Two of these sit on the spindle of a strap buckle, one each side, and must work in step.
- The spindle is two half-round bars of 12 mm radius, with flats 6 mm apart. On both bars the flat's corners are rounded 1 mm on one side and 2.2 mm on the other. The wheel must turn the bars and hold them apart.
- Assembly staff change often: a wheel must not go on half a turn out.
- There is 5.6 mm of room between frame wall and lever plate.
- Two sliding catches, one driving and one holding, come in to 19.8 mm from the axis. Each can be pushed out to 27.5 mm or more.
- The spindle may slip back no more than 40 degrees before it is caught.
- Torque on one wheel: 180 N m with a full roll of strap.
- Quantity: 400,000 a year. Outdoors, lightly oiled.

With 11 teeth the spindle is caught every 32.7 degrees. The tooth faces are radial, so the load does not push a catch out; the curved backs do, when the wheel turns forward. Tips lie at 23.5 mm before rounding, and roots at 19 mm.

At 21.4 mm, 180 N m becomes 8.4 kN on a face about 2.4 mm high. With 5 mm of thickness that is 700 MPa, which calls for hardened C45 and fills the gap but for 0.3 mm each side.

Two half-round openings, 0.1 mm clear of the bars, key the spindle, and the 5.8 mm web between them keeps its slot open. Their unlike corners refuse a wheel half a turn round, which with an odd number of teeth would be half a tooth out. A wheel turned over still fits, so the jig must catch that.

Openings and teeth are cut in one piloted die to keep them true. The roots are rounded 1.2 mm; even so, I expect some local yielding there.

The model, in FreeCAD:

```python
"""Ratchet wheel."""

from math import cos, hypot, radians, sin, sqrt

import FreeCAD as App
import Part
from FreeCAD import Vector

WHEEL_T = 5
SPINDLE_POSE = 30
SPINDLE_D = 24
WEB_SLOT = 6
SLOT_EDGE_R = (1, 2.2)  # unlike edges: the wheels go on one way round only, with their teeth in step
TEETH, TIP_R, ROOT_R, ROOT_FILLET, BACK_R, BACK_ANGLE = 11, 23.5, 19, 1.2, 12, 25
TOOTH, FLANK_PLAY = 360 / TEETH, 0.5  # degrees; with no strap on it, a flank stands just off the holding pawl
KEY_PLAY = 0.1  # round the spindle halves in the wheels
HOLD_TILT = -15


def at(angle, along):
    """A point along a ray from the origin."""
    return Vector(along * cos(radians(angle)), along * sin(radians(angle)), 0)


def upright_edges(solid):
    return [e for e in solid.Edges if abs(e.tangentAt(e.FirstParameter).z) > 0.99]


def half_round(play=0):
    """A spindle half, as long as the wheel is thick; play widens it for the wheel's opening."""
    r, flat = SPINDLE_D / 2 + play, WEB_SLOT / 2 - play
    half = sqrt(r**2 - flat**2)
    left, right = Vector(-half, flat, 0), Vector(half, flat, 0)
    outline = Part.Wire([
        Part.LineSegment(left, right).toShape(),
        Part.Arc(right, Vector(0, r, 0), left).toShape(),
    ])
    solid = Part.Face(outline).extrude(Vector(0, 0, WHEEL_T))
    edge = max(upright_edges(solid), key=lambda e: e.CenterOfMass.x)
    solid = solid.makeFillet(SLOT_EDGE_R[0] + play, [edge])
    edge = min(upright_edges(solid), key=lambda e: e.CenterOfMass.x)
    return solid.makeFillet(SLOT_EDGE_R[1] + play, [edge])


def toothed_disc():
    faces = [HOLD_TILT + FLANK_PLAY - SPINDLE_POSE + k * TOOTH for k in range(TEETH)]
    outline = []
    for a in faces:
        root, tip = at(a, ROOT_R), at(a, TIP_R)
        heel, next_root = at(a + BACK_ANGLE, ROOT_R), at(a + TOOTH, ROOT_R)
        chord = heel - tip
        bulge = BACK_R - sqrt(BACK_R**2 - (chord.Length / 2) ** 2)
        outward = Vector(chord.y, -chord.x, 0).normalize()
        middle = (tip + heel) * 0.5 + outward * bulge
        outline += [
            Part.LineSegment(root, tip).toShape(),
            Part.Arc(tip, middle, heel).toShape(),
            Part.LineSegment(heel, next_root).toShape(),
        ]
    disc = Part.Face(Part.Wire(outline)).extrude(Vector(0, 0, WHEEL_T))
    roots = [e for e in upright_edges(disc) if hypot(e.CenterOfMass.x, e.CenterOfMass.y) < ROOT_R + 0.1]
    disc = disc.makeFillet(ROOT_FILLET, roots)
    tips = [e for e in upright_edges(disc) if hypot(e.CenterOfMass.x, e.CenterOfMass.y) > TIP_R - 0.1]
    return disc.makeFillet(0.8, tips)


opening = half_round(KEY_PLAY)
result = toothed_disc().cut(opening).cut(opening.mirror(Vector(0, 0, 0), Vector(0, 1, 0)))
Part.show(result)
```
